An 18 kg motor pump needs a stand that fits bases already drilled. Heights are from the floor, lengths from the motor's face, positive toward the pump.
- Shaft axis: 95.25 mm up.
- Two 3/8 in flange bolts: 42.5 up, 105.5 apart, their seat at +10, facing forward.
- One 1/4 in bolt: 38.75 up on the centre line, seat at +77, facing forward.
- Pump: a round casting 97 mm across from +77 to +81, then a tube 91 mm across. Motor: 155 mm across, from 0 backward; a 177 mm fan cover starts at -188.
- Base: 3/8 in bolts at +73.2 and -12.5, 120.7 apart; two set bolts at -97, 76.2 apart, whose heads stay in place.
- The casting's seats vary by a few tenths.
- The stand must be earthed through its fixings.
- Wet, dirty floor. 5,000 a year.

One piece of 3 mm mild steel, pierced and bent in a die and then coated, makes this without welding. The sole is ringed by a rim 10.5 mm high, which stiffens it; at the corners the rim is folded round to a narrow seam.

The sides rise into two ears, whose tabs turn inward under the flange bolts. A post, bent up out of the sole, reaches the front bolt. It is 74 mm wide at its root and is hollowed at the top to clear the round casting.

Three rigid seats would strain the casting if they were a few tenths out. So the tabs seat first and the post stands 0.3 mm clear, to spring home as its bolt tightens. A toothed washer there can bite through the coating for earth.

Four 10.5 mm holes match the base's pattern, and the slots of the keyholes are as wide, like the holes in the tabs. A 3/8 in bolt is 9.53 mm thick: 9.65 mm holes would leave it 0.1 mm, which the coating alone can fill, while 10.5 mm leaves 1 mm for the coating and for errors in the base's drilling. At the back, 22.2 mm keyholes drop over the set bolts' heads and slide 16 mm to lock.

CAD program (build123d, mm):

```python
"""Foot. z is the height from the floor; x runs backward from the motor's face, so the brief's lengths change sign."""

from math import radians, sin, sqrt
from build123d import *

AXIS_HEIGHT = 95.25
BOLT_CIRCLE = 149.2
PAD_TOP = 10
BOLT_HOLE = 10.5
BODY_TOP = 77
RIB_STEP_R = 48.5
RIB_BOLT_R = 56.5
TUBE_D = 91
FOOT_T, BEND_R, FOOT_FRONT, FOOT_REAR, FOOT_HALF = 3, 3, -91.5, 123, 70  # the flat sole
LIP_H, CORNER_RADII, CORNER_DROP, CORNER_TIP, SEAM, RELIEF_SLOT = 4.5, (11, 22), 2.8, 3.5, 0.4, 3.2  # the rim is folded round each corner to a seam
EAR_H, EAR_REAR, EAR_HEEL, TAB_FROM, TAB_R = 46, 20, 61, 15, 9.5
POST_HALF, POST_TOP_HALF, POST_BOLT_HOLE, WINDOW_GAP, WINDOW_END = 37, 19, 7, 3, -19
POST_RELIEF = 0.3  # the ears' tabs seat first, and the post springs to the rib
HOLE_D, HOLE_X, HOLE_ALONG, HOLE_ACROSS = 10.5, -73.2, 85.7, 120.7  # 3/8 in bolts, with room for the coating
KEY_D, KEY_X, KEY_END, KEY_ACROSS = 22.2, 81, 97, 76.2
BOLT_XY = BOLT_CIRCLE / 2 * sin(radians(45))


def outline(corners):
    """A face through corners (u, v) or (u, v, radius)."""
    with BuildSketch() as face:
        Polygon(*[c[:2] for c in corners], align=None)
        for u, v, radius in [c for c in corners if len(c) == 3]:
            fillet(face.vertices().sort_by_distance((u, v, 0))[0], radius)
    return face.sketch


def after_bend(root, radius=BEND_R):
    """The outer face of the flange that a bend turns up square from the plane root."""
    r = radius + FOOT_T
    return Plane(root.location * Pos(0, r, r) * Rot(90, 0, 0))


SIDE_FROM, SIDE_TO = FOOT_FRONT + CORNER_RADII[0] - BEND_R, FOOT_REAR - CORNER_RADII[1] + BEND_R
END_HALVES = [FOOT_HALF + BEND_R - r - CORNER_TIP - SEAM for r in CORNER_RADII]
EAR_FRONT = BEND_R - PAD_TOP
POST_FACE = BODY_TOP + POST_RELIEF + FOOT_T
POST_X = -POST_FACE - BEND_R
SIDE_ROOT = Plane((0, FOOT_HALF, 0))
TAB_ON_SIDE = Pos(EAR_FRONT, 0) * Rot(0, 0, 90)
CORNERS_ON_SIDE = [Pos(x, (LIP_H - CORNER_DROP) / 2) * Rot(0, 0, turn) for x, turn in ((SIDE_FROM, 90), (SIDE_TO, -90))]
TAB_ROOT, *CORNER_ROOTS = [Plane(after_bend(SIDE_ROOT).location * place) for place in (TAB_ON_SIDE, *CORNERS_ON_SIDE)]
POST_ROOT = Plane(Pos(POST_X, 0) * Rot(0, 0, -90))
END_ROOTS = [Plane(Pos(FOOT_FRONT, 0) * Rot(0, 0, 90)), Plane(Pos(FOOT_REAR, 0) * Rot(0, 0, -90))]


def sole_face():
    wide, narrow = POST_HALF + WINDOW_GAP, POST_TOP_HALF + WINDOW_GAP
    window = [(POST_X - 1.5, POST_HALF), (POST_X - 1.5, wide, 1.4), (POST_X + 7, wide), (WINDOW_END, narrow - 1, 2)]
    front, rear = [[(x, lip + RELIEF_SLOT), (x + out, lip + RELIEF_SLOT), (x + out, FOOT_HALF, r - 5)]  # its corners reach out to the rim
                   for x, out, lip, r in zip((FOOT_FRONT, FOOT_REAR), (-BEND_R, BEND_R), END_HALVES, CORNER_RADII)]
    half = front + rear[::-1]
    with BuildSketch() as sole:
        add(outline(half + [(x, -y, *r) for x, y, *r in reversed(half)]))
        with BuildSketch(mode=Mode.SUBTRACT):
            add(outline([(POST_X, POST_HALF), *window, *[(x, -y, *r) for x, y, *r in reversed(window)], (POST_X, -POST_HALF)]))
            with Locations((WINDOW_END + TUBE_D / 2 - 3, 0)):
                Circle(TUBE_D / 2, mode=Mode.SUBTRACT)
        with Locations((HOLE_X + HOLE_ALONG / 2, 0)), GridLocations(HOLE_ALONG, HOLE_ACROSS, 2, 2):
            Circle(HOLE_D / 2, mode=Mode.SUBTRACT)
        with Locations((KEY_X, 0)), GridLocations(0, KEY_ACROSS, 1, 2):
            Circle(KEY_D / 2, mode=Mode.SUBTRACT)
            SlotCenterPoint((0.5 * (KEY_END - KEY_X), 0), (KEY_END - KEY_X, 0), HOLE_D, mode=Mode.SUBTRACT)
    return sole.sketch


def side_face():
    relief = EAR_FRONT + 3
    return outline([(SIDE_FROM, 0), (SIDE_TO, 0), (SIDE_TO, LIP_H), (EAR_HEEL, LIP_H, 4), (EAR_REAR, EAR_H, 4), (EAR_FRONT, EAR_H),
                    (EAR_FRONT, TAB_FROM), (relief, TAB_FROM, 2), (relief, LIP_H, 4), (SIDE_FROM, LIP_H)])


def tab_face():
    u, v, _ = after_bend(TAB_ROOT).to_local_coords(Vector(-PAD_TOP, BOLT_XY, AXIS_HEIGHT - BOLT_XY))
    with BuildSketch() as tab:
        add(outline([(TAB_FROM, 0), (EAR_H, 0), (EAR_H, v + TAB_R, TAB_R - 2), (u - TAB_R / 2, v + TAB_R, TAB_R - 2), (TAB_FROM, 6, 4)]))
        with Locations((u, v)):
            Circle(BOLT_HOLE / 2, mode=Mode.SUBTRACT)
    return tab.sketch


def post_face():
    axis = AXIS_HEIGHT - BEND_R - FOOT_T
    top = axis - sqrt(RIB_STEP_R**2 - POST_TOP_HALF**2) + 1
    with BuildSketch() as post:
        add(outline([(-POST_HALF, 0), (POST_HALF, 0), (POST_TOP_HALF, top), (-POST_TOP_HALF, top)]))
        with Locations((0, axis)):
            Circle(RIB_STEP_R + 0.5, mode=Mode.SUBTRACT)
        fillet(post.vertices().group_by(Axis.Y)[-1], 2)
        with Locations((0, axis - RIB_BOLT_R)):
            Circle(POST_BOLT_HOLE / 2, mode=Mode.SUBTRACT)
    return post.sketch


def lip_face(width, height):
    return outline([(-width / 2, 0), (width / 2, 0), (width / 2, height), (-width / 2, height)])


def flange(root, face, radius=BEND_R):
    """A bend from the plane root, and the flange that follows it."""
    line = face.edges().sort_by(Axis.Y)[0]
    with BuildPart() as bent:
        with BuildSketch(Plane(root.location * Rot(90, 0, 0))):
            with Locations((line.center().X, FOOT_T / 2)):
                Rectangle(line.length, FOOT_T)
        revolve(axis=Axis(root.origin + root.z_dir * (radius + FOOT_T), root.x_dir), revolution_arc=90)
        with BuildSketch(after_bend(root, radius)):
            add(face)
        extrude(amount=FOOT_T)
    return bent.part


with BuildPart() as foot:
    add(flange(SIDE_ROOT, side_face()))
    add(flange(TAB_ROOT, tab_face()))
    add([flange(root, lip_face(LIP_H + CORNER_DROP, CORNER_TIP), r) for root, r in zip(CORNER_ROOTS, CORNER_RADII)])
    mirror(about=Plane.XZ)
    with BuildSketch():
        add(sole_face())
    extrude(amount=FOOT_T)
    add(flange(POST_ROOT, post_face()))
    add([flange(root, lip_face(2 * half, LIP_H)) for root, half in zip(END_ROOTS, END_HALVES)])

result = foot.part
```
